We need the carrier for the flight electronics in the hub of a crop-spraying drone. It rests on four posts, 14 mm across with M6 threads, at x ±100, y ±30 mm from the hub's centre.

On top it carries, from the same centre:
- a circuit board, 186 x 90 mm, on M3 standoffs with 6 mm studs at (±88, 3), (±88, 83), (0, 3) and (0, 83);
- the flight controller, 260 g, on four rubber buffers with 10 mm M4 studs at (±63, -86) and (±63, -30);
- a radio, M4 at (±43, 112);
- a cut-off receiver, M4 at (±36, -120).

Power converters and live copper rings lie below, so nothing may hang far down. The opening round it is 460 mm across. The space is dry but shaken by the rotors. Mechanics work from above only. We build 100 a year.

Everything is fitted from above, so the tray itself has to hold the threads; loose nuts over live copper rings are not acceptable. I use 4 mm 6061 plate. It gives an M4 screw 5.7 pitches and an M3 stud eight, enough for units of a few hundred grams, and the studs stand no more than 6 mm out below.

The outline is a plain disc of 280 mm. The outermost screws, the receiver's, lie 125 mm from the centre and keep 15 mm to the edge. Four 6.6 mm holes take the post screws.

Two windows of 100 x 36 mm lie under the board and the controller, where nothing is fastened. They save about 76 g, and their corners have a 10 mm radius.

The part is flat, so it is laser-cut. The threads are drilled and tapped in a jig, and it is anodised.

The part in FreeCAD (millimetres):

```python
"""Tray."""

import math
import FreeCAD as App
import Part
from FreeCAD import Vector

CLEAR = {3: 3.4, 4: 4.5, 5: 5.5, 6: 6.6, 8: 9, 10: 11}
PLATE_T = 4
TRAY_R, TRAY_GRID, TRAY_WINDOW = 140, (200, 60), (100, 36)  # the tray lifts off the bus and the converters
CONTROLLER_AT = (0, -58)
DAMPER_GRID = (126, 56)
RADIO, RADIO_AT = (70, 40, 16), (0, 112)
CUTOFF, CUTOFF_AT = (56, 28, 16), (0, -120)
BOARD_AT = (0, 43)
BOARD_GRID = (176, 80)
EAR = 8
SIDES = (-1, 1)


def sin(a):
    return math.sin(math.radians(a))


def cos(a):
    return math.cos(math.radians(a))


def polar(r, a):
    return r * cos(a), r * sin(a)


def circle(pcd, count, start=0):
    return [polar(pcd / 2, start + 360 * i / count) for i in range(count)]


def grid(size, at=(0, 0)):
    return [(at[0] + i * size[0] / 2, at[1] + j * size[1] / 2) for i in SIDES for j in SIDES]


def ears(size, at=(0, 0)):
    return [(at[0] + i * (size[0] / 2 + EAR), at[1]) for i in SIDES]


TRAY_POSTS = grid(TRAY_GRID)
BOARD_HOLES = grid(BOARD_GRID) + circle(BOARD_GRID[1], 2, 90)
BOARD_SCREWS, TRAY_UNIT_SCREWS = [(BOARD_AT[0] + x, BOARD_AT[1] + y) for x, y in BOARD_HOLES], ears(RADIO, RADIO_AT) + ears(CUTOFF, CUTOFF_AT)
TRAY_TAPS = {3: BOARD_SCREWS, 4: grid(DAMPER_GRID, CONTROLLER_AT) + TRAY_UNIT_SCREWS}

cutters = []
for d, points in ((CLEAR[6], TRAY_POSTS), *TRAY_TAPS.items()):
    for x, y in points:
        cutters.append(Part.makeCylinder(d / 2, PLATE_T, Vector(x, y, 0)))

length, width = TRAY_WINDOW
for x, y in (BOARD_AT, CONTROLLER_AT):
    window = Part.makeBox(length, width, PLATE_T, Vector(x - length / 2, y - width / 2, 0))
    corners = [e for e in window.Edges if e.BoundBox.ZLength > PLATE_T / 2]
    cutters.append(window.makeFillet(10, corners))

result = Part.makeCylinder(TRAY_R, PLATE_T).cut(cutters)
Part.show(result)
```
